A drone's propeller motor needs a shaft that joins its rotor bell to two bearings and centres the propeller's yoke. From the lower face of the lower bearing, a stack (two 6002 inner rings with 15 mm bores, a spacer with 15.5 mm and a shim with 15.05 mm) ends at 41 mm, and the bell's 15 mm hub follows up to 57 mm. On the hub sits the yoke, with a recess 21 mm across and 3.3 mm deep. The whole stack must be clamped to the bell, yet the rotor has to slide out for service. Thrust pulls upward with 206 N; torque passes from bell to yoke by their own screws. Water drains past the shaft. 1,800 a year.

Since the torque bypasses it, the shaft only locates and clamps. It is turned from 303 stainless, which cuts freely and resists rust in the wet motor. All the fits are cut in one chucking, so they share an axis.

The journal is 14.99 mm and slides through the bearings. From 40.5 to 41 mm, inside the shim, the diameter grows to 15.04 mm, which still clears the shim and is a press fit in the bell's hub. A head 3 mm high and 20.94 mm across rests on the hub and centres the yoke, with 0.3 mm left above it in the recess. The head also keeps thrust from drawing the bell off the press fit.

The lower end is tapped M6 and stops 0.3 mm inside the bearing's face. A screw and washer there bear on the inner ring, not on the shaft, and so clamp the stack against the bell. Thrust adds only 206 N / 20 mm² = 10 MPa to that screw.

CAD program (build123d, mm):

```python
"""Motor shaft."""

import math
from build123d import *

def tan(angle):
    return math.tan(math.radians(angle))


PITCH = {3: 0.5, 4: 0.7, 5: 0.8, 6: 1, 8: 1.25}
CARRIER_H = 40
SHAFT_D = 15
JOURNAL_PLAY = 0.01
SHIM_T, SHAFT_SHORT = 1, 0.3  # the shaft slides in and ends short, so that its screw clamps inner rings, spacer and shim to the bell
BELL_FLOOR = CARRIER_H + SHIM_T
HUB_TOP = 57
SHAFT_HEAD_D, SHAFT_HEAD_H, SHAFT_PRESS, SHAFT_TAP = 21, 3, 0.04, 13
UP = (Align.CENTER, Align.CENTER, Align.MIN)


def outline(points, plane=Plane.XY):
    """A polygon of (x, y) or (x, y, corner radius)."""
    clockwise = sum(a[0] * b[1] - b[0] * a[1] for a, b in zip(points, [*points[1:], points[0]])) < 0
    with BuildSketch(plane) as sketch:
        Polygon(*[p[:2] for p in (points[::-1] if clockwise else points)], align=None)
        for x, y, radius in (p for p in points if len(p) > 2):
            fillet(sketch.vertices().sort_by_distance((x, y, 0))[0], radius)
    return sketch.sketch


def turn(points):
    """Revolves a half section of (radius, z) about z."""
    revolve(outline(points, Plane.XZ), Axis.Z)


def hole(d, at, along, depth):
    with Locations(Plane(at, z_dir=along)):
        Cylinder(d / 2, depth, align=UP, mode=Mode.SUBTRACT)


def tapped(d, at, along, depth):
    """A blind thread, with its core hole three pitches deeper."""
    core = d - PITCH[d]
    hole(d, at, along, depth)
    hole(core, at, along, depth + 3 * PITCH[d])
    with Locations(Plane(at, z_dir=along).offset(depth + 3 * PITCH[d])):
        Cone(core / 2, 0, core / 2 / tan(70), align=UP, mode=Mode.SUBTRACT)


SHAFT_L, JOURNAL_R, SHAFT_HEAD_R = HUB_TOP + SHAFT_HEAD_H, (SHAFT_D - JOURNAL_PLAY) / 2, SHAFT_HEAD_D / 2 - 0.03
SHAFT_SECTION = [(JOURNAL_R - 0.5, SHAFT_SHORT), (JOURNAL_R, SHAFT_SHORT + 0.5), (JOURNAL_R, BELL_FLOOR - 0.5), ((SHAFT_D + SHAFT_PRESS) / 2, BELL_FLOOR), ((SHAFT_D + SHAFT_PRESS) / 2, HUB_TOP),
                 (SHAFT_HEAD_R, HUB_TOP), (SHAFT_HEAD_R, SHAFT_L - 0.5), (SHAFT_HEAD_R - 0.5, SHAFT_L)]

with BuildPart() as shaft:
    turn([(0, SHAFT_SHORT), *SHAFT_SECTION, (0, SHAFT_L)])
    tapped(6, (0, 0, 0), (0, 0, 1), SHAFT_TAP)

result = shaft.part
```
